- Job: carries the torque of a robot joint's gear to the next link, and supports the front end of the motor shaft.
- Datum: the output face; heights in mm into the joint.
- Next link: 80 register, 4 high; sixteen M5 screws on a 100 circle; 4 mm index pin at radius 36.
- Gear: face at 12, register bore 86, 2 deep. Sixteen M5 screws, also on a 100 circle, pass 14 mm of gear ring into threads 9.5 deep. The gear's thin cup starts at 14; the cam at 14.5, with a recess 55 across and 3.5 deep.
- Shaft bearing 35 × 47 × 7 from 10 to 17, pushed inward by a 90 N wave washer, 46.6 × 39.2, 1.8 high.
- Shaft seal 30 × 40 × 4 from 3.2 to 7.2; grease behind it.
- Cable tube: head 63.96 across, from 0.4 to 3, four M3 on a 54 circle.
- Loads: 841 N·m torque and 580 N·m tilting.
- Yearly need: 1,200.

Two sets of sixteen M5 share one 100 mm circle, so I alternate them at 11.25°. The gear's screw heads sink 5.4 mm into the 8 mm flange, clear of the next link. Each presses on 33 mm²; at 9 kN that is 273 MPa, about the yield of 6061. Hence 7075-T6, turned and drilled. The next link's threads use the full 8 mm.

Friction of 0.15 under sixteen screws holds 1,080 N·m against the 841.

The middle is a stack of turned steps: a 64 mm recess for the tube's head, the 40 mm seal bore, a 1 mm web with a 36 mm hole, and the 47 mm bearing seat. The washer bears almost wholly outside the seal bore, so the thin web is hardly loaded.

A boss 52 mm across rises to 16.5 to hold about 6 mm of the bearing's width. It enters the cam's recess with 1.5 mm of room. An 85.99 mm pilot centres the flange in the gear, with an O-ring groove round it.

CAD program (build123d, mm):

```python
"""Output flange."""

import math
from build123d import *

FRAME_D = 142
PLAY = 0.04
CLOSE_PLAY = 0.01
CLEAR = {3: 3.4, 4: 4.5, 5: 5.5}  # clearance holes
PITCH = {3: 0.5, 4: 0.7, 5: 0.8}
CORD, SEAL_GROOVE_W, SEAL_GROOVE_T = 1.5, 2, 1.15  # O-ring cord and its face groove
PILOT_D, Z_FACE, FLANGE_D, Z_SPLINE = 80, 4, 112, 12
OUTPUT_PCD, OUTPUT_N = 100, 16  # M5 threads for the next link, and as many screws into the gear between them
FLANGE_SINK_D, FLANGE_SINK = 9, 5.4
SPLINE_PILOT_D, FLANGE_ORING = 86, 88
INDEX_HOLE, INDEX_D, INDEX_DEPTH = (36, 0), 4, 6  # radius, angle: for the next link's pin; the output encoder's zero is set to it
NOSE_SEAL, Z_NOSE_SEAL = (30, 40, 4), 3.2  # shaft, bore, width; the height is that of its air side
NOSE_BOSS_D, Z_NOSE_BOSS, NOSE_WEB_BORE, NOSE_WEB_T = 52, 16.5, 36, 1
TUBE_HEAD_D = 64
Z_TUBE_HEAD = 3
TUBE_PCD = 54
NOSE_BEARING = (35, 47, 7)
Z_WAVE_SEAT = Z_NOSE_SEAL + NOSE_SEAL[2] + NOSE_WEB_T


def polar(radius, angle):
    return radius * math.cos(math.radians(angle)), radius * math.sin(math.radians(angle))


def circle_of(pcd, count, start=0):
    return [polar(pcd / 2, start + 360 * k / count) for k in range(count)]


OUTPUT_THREADS, FLANGE_SCREWS = circle_of(OUTPUT_PCD, OUTPUT_N), circle_of(OUTPUT_PCD, OUTPUT_N, 180 / OUTPUT_N)
TUBE_SCREWS = circle_of(TUBE_PCD, 4)
TUBE_THREAD = 6.5


def section(origin, *corners):
    """Half section of a round piece as (radius, z) about its own origin, from (diameter, height in the module, chamfer) anticlockwise."""
    points, out = [Vector(c[0] / 2, c[1] - origin) for c in corners], []
    for k, corner in enumerate(corners):
        here = points[k]
        if len(corner) > 2:
            out += [here + (points[j] - here).normalized() * corner[2] for j in (k - 1, (k + 1) % len(points))]
        else:
            out.append(here)
    return [(round(p.X, 4), round(p.Y, 4)) for p in out]


def profile(points):
    with BuildSketch(Plane.XZ) as sketch:
        Polygon(*points, align=None)
    return sketch.sketch


def annulus(outer, inner, z=0):
    with BuildSketch(Plane.XY.offset(z)) as sketch:
        Circle(outer / 2)
        Circle(inner / 2, mode=Mode.SUBTRACT)
    return sketch.sketch


def holes(places, z, d, depth=None, up=False):
    """Holes into the face at z, downward unless up; right through without a depth."""
    with Locations(*[Location((x, y, z), (180 * up, 0, 0)) for x, y in places]):
        Cylinder(d / 2, depth or FRAME_D, align=(Align.CENTER, Align.CENTER, Align.MAX), mode=Mode.SUBTRACT)


def drilled_depth(m, thread):
    return thread + 2 * PITCH[m]


def blind_threads(places, z, m, depth, up=False):
    holes(places, z, m, depth, up)
    holes(places, z, m - PITCH[m], drilled_depth(m, depth), up)


def oring_groove(bore):
    """Outer and inner diameter of the face groove for an O-ring of that bore."""
    return bore + CORD + SEAL_GROOVE_W, bore + CORD - SEAL_GROOVE_W


Z_SPLINE_PILOT, Z_NOSE_WEB = Z_SPLINE + 1.5, Z_WAVE_SEAT - NOSE_WEB_T
FLANGE = section(0, (TUBE_HEAD_D, 0, 0.5), (PILOT_D - PLAY / 2, 0, 0.5), (PILOT_D - PLAY / 2, Z_FACE), (FLANGE_D, Z_FACE, 0.5), (FLANGE_D, Z_SPLINE, 0.3),
                 (SPLINE_PILOT_D - CLOSE_PLAY, Z_SPLINE), (SPLINE_PILOT_D - CLOSE_PLAY, Z_SPLINE_PILOT, 0.3), (NOSE_BOSS_D, Z_SPLINE_PILOT), (NOSE_BOSS_D, Z_NOSE_BOSS, 0.3),
                 (NOSE_BEARING[1], Z_NOSE_BOSS, 0.6), (NOSE_BEARING[1], Z_WAVE_SEAT), (NOSE_WEB_BORE, Z_WAVE_SEAT), (NOSE_WEB_BORE, Z_NOSE_WEB), (NOSE_SEAL[1], Z_NOSE_WEB),
                 (NOSE_SEAL[1], Z_TUBE_HEAD, 0.5), (TUBE_HEAD_D, Z_TUBE_HEAD))

with BuildPart() as flange:
    revolve(profile(FLANGE), Axis.Z)
    holes(OUTPUT_THREADS, Z_SPLINE, 5)
    holes(FLANGE_SCREWS, Z_SPLINE, CLEAR[5])
    holes(FLANGE_SCREWS, Z_FACE, FLANGE_SINK_D, FLANGE_SINK, up=True)
    blind_threads(TUBE_SCREWS, Z_TUBE_HEAD, 3, TUBE_THREAD, up=True)
    holes([polar(*INDEX_HOLE)], 0, INDEX_D, INDEX_DEPTH, up=True)
    extrude(annulus(*oring_groove(FLANGE_ORING), Z_SPLINE), -SEAL_GROOVE_T, mode=Mode.SUBTRACT)

result = flange.part
```
